- The fixed half of a quadcopter's outrunner motor: it carries stator and bearings on the arm.
- Heights in mm from the arm's top face, on the motor axis.
- Arm: four M3 screws on a 19 mm circle come up from below and stand 4 mm proud.
- Stator: 13 mm bore, from 7.5 to 19.5. Its windings hang down to 5.2, outside a 17 mm circle. From there three 2 mm leads, side by side, run down to the arm and along it, midway between two screws.
- Two 5 × 11 × 5 mm ball bearings carry the shaft: lower one from 3 to 8, upper one from 14.5 to 19.5.
- The propeller pulls the shaft up with 21 N through the lower bearing. Peak torque on the stator is 0.45 N m.
- Motor heat must find a way out; low mass matters.
- Annual quantity: 4,000.

Both bearing seats and the stator's seat must share one axis, so the base is turned from aluminium 6061-T6, which also leads heat down from the stator. Milling then cuts the four legs.

The tube is 12.96 mm outside, leaving 0.04 mm for adhesive. At peak torque the bond sees only 450 / (6.5 × 490) = 0.14 MPa. A 15 mm collar sets the stator's height and clears the windings.

The bearing seats are 10.99 mm, a light press. Between them the bore narrows to 9.8 mm and forms two shoulders. The propeller's pull drives the lower bearing against its own shoulder, not out of its seat.

The foot is 32 mm across and 4.5 mm high, enough for 4 mm of screw and still under the windings. Four scallops of 9 mm radius remove the metal between the screws, and one of them lets the leads down to the arm.

The model, in CadQuery:

```python
"""Motor base."""

import cadquery as cq

M3 = 3
MOTOR_CIRCLE = 19
BASE_D, BASE_H, SCALLOP_R, SCALLOP_AT = 32, 4.5, 9, 16.8
COLLAR_D, TUBE_D, TUBE_BORE = 15, 13, 9.8
BEARING_D = 11
BEARING_W = 5
STATOR_H = 12
STATOR_Z = 7.5
STATOR_TOP = STATOR_Z + STATOR_H
BEARING_Z = (3, STATOR_TOP - BEARING_W)
GLUE = 0.04
LEAD_IN = 0.3
BEARING_SEAT = BEARING_D - 0.01  # a light press, as the bearing's thin rings allow


def section(points):
    """Half the section (radius, z) of a turned piece."""
    return cq.Workplane("XZ").polyline(points).close()


seat, tube, low, high = BEARING_SEAT / 2, (TUBE_D - GLUE) / 2, BEARING_Z[0] + BEARING_W, BEARING_Z[1]
part = (
    section([(seat + LEAD_IN, 0), (BASE_D / 2, 0), (BASE_D / 2, BASE_H - 2), (BASE_D / 2 - 2, BASE_H), (COLLAR_D / 2, BASE_H),
             (COLLAR_D / 2, STATOR_Z), (tube, STATOR_Z), (tube, STATOR_TOP - LEAD_IN), (tube - LEAD_IN, STATOR_TOP),
             (seat + LEAD_IN, STATOR_TOP), (seat, STATOR_TOP - LEAD_IN), (seat, high), (TUBE_BORE / 2, high),
             (TUBE_BORE / 2, low), (seat, low), (seat, LEAD_IN)])
    .revolve(360, (0, 0), (0, 1))
)
scallops = cq.Workplane("XY").polarArray(SCALLOP_AT, 0, 360, 4).circle(SCALLOP_R).extrude(BASE_H)
motor_holes = cq.Workplane("XY").polarArray(MOTOR_CIRCLE / 2, 45, 360, 4).circle(M3 / 2).extrude(BASE_H)

result = part.cut(scallops).cut(motor_holes)
```
